A drone's rotor is driven through a right-angle gear. The motor lies flat and its brass pinion meshes from above with the gear to be designed here, which turns with the vertical rotor shaft.

- Pinion: 8 teeth, module 0.4, 20° pressure angle, profile shift +0.35. It lies 6.9 to 9.9 mm from the rotor axis.
- 43,000 rpm at the motor must become about 8,400 rpm at the rotor.
- Peak torque at the rotor is 10.6 mN m.

Heights above the pod's underside:
- pinion axis: 7.2 mm
- shaft seat: 2.1 mm knurl from 3 to 7.3 mm, above a 3.2 mm head
- bearing's lower face: 7.8 mm. The gear passes 1.2 N of thrust to its inner ring, 3.2 mm across, and may not touch the outer one.
- floor below: 2.1 mm

Screw bosses stand 9.75 mm from the axis. The mesh is greased once, for life. Make 400,000 a year.

43,000 to 8,400 rpm is 5.12 to 1, so 8 pinion teeth call for 41. At module 0.4 the pitch radius is 8.2 mm. The teeth run from 8.1 to 9.4 mm, and the 9.5 mm rim just clears the screw bosses.

Peak torque gives 10.6/8.75 = 1.2 N at the middle of the teeth. That is light work for acetal, which also runs well against greased brass. All the teeth point up, so a plain two-part mould forms them.

A crown gear's tooth changes with radius. I shape each end as the rack that fits the pinion there and join the two, with 0.12 mm of backlash.

The 2.02 mm bore presses onto the knurl by 0.08 mm, down to the shaft's head. On top, a nose 3.1 mm across and 0.5 mm high touches only the bearing's inner ring. A 1.1 mm web joins hub and teeth.

The model, in build123d:

```python
"""Crown gear. At its inner and outer ends a tooth has the shape of the rack that meshes with the pinion there; straight lines join the two."""

import math
from build123d import *

WALL = 1.1
MOTOR_Z = 7.2
MODULE = 0.4
PINION_TEETH = 8
GEAR_TEETH = 41
SHIFT = 0.35
BACKLASH = 0.12
TIP_CLEAR = 0.15
GEAR_FACE = (8.1, 9.4)
RATIO = GEAR_TEETH / PINION_TEETH
GEAR_SEAT, GEAR_HUB, GEAR_NOSE = 2.1, (3, 7.8), 0.5
RACE_D = 3.2
PLASTIC_PRESS = 0.08


def turned(points):
    """A profile of (radius, z), revolved."""
    with BuildPart() as part:
        with BuildSketch(Plane.XZ):
            Polygon(*points, align=None)
        revolve(axis=Axis.Z)
    return part.part


def both_sides(half):
    return half + [(-x, y) for x, y in half[::-1] if x]


PITCH_R = MODULE * PINION_TEETH / 2
BASE_R, TIP_R, ROOT_R = PITCH_R * math.cos(math.radians(20)), PITCH_R + MODULE * (1 + SHIFT), PITCH_R - MODULE * (1.25 - SHIFT)


def half_tooth(r):
    """Half the angle that a tooth of the pinion fills at radius r."""
    involute = lambda a: math.tan(a) - a
    pressure = math.radians(20)
    return (math.pi / 2 + 2 * SHIFT * math.tan(pressure)) / PINION_TEETH + involute(pressure) - involute(math.acos(min(BASE_R / r, 1)))


GEAR_ROOT_Z = MOTOR_Z - TIP_R - TIP_CLEAR

with BuildPart() as tooth:
    for radius in GEAR_FACE:
        rolling = radius / RATIO
        half = math.pi * radius / GEAR_TEETH - rolling * half_tooth(rolling) - BACKLASH / 2
        slope = math.tan(math.acos(BASE_R / rolling))
        flank = [(half + (MOTOR_Z - z - rolling) * slope, z) for z in (GEAR_ROOT_Z, MOTOR_Z - ROOT_R - TIP_CLEAR)]
        with BuildSketch(Plane.YZ.offset(radius)):
            Polygon(*both_sides(flank), align=None)
    loft(ruled=True)
(low, high), hole, rim, nose = GEAR_HUB, (GEAR_SEAT - PLASTIC_PRESS) / 2, GEAR_FACE[1] + 0.1, RACE_D / 2 - 0.05
with BuildPart() as part:
    add(turned([(hole, low + 0.2), (hole + 0.2, low), (2.3, low), (2.35, GEAR_ROOT_Z - WALL), (rim, GEAR_ROOT_Z - WALL), (rim, GEAR_ROOT_Z), (2.35, GEAR_ROOT_Z), (2.3, high - GEAR_NOSE),
                (nose, high - GEAR_NOSE), (nose, high), (hole, high)]))
    with PolarLocations(0, GEAR_TEETH, 180 + 180 / GEAR_TEETH):
        add(tooth.part)

result = part.part
```
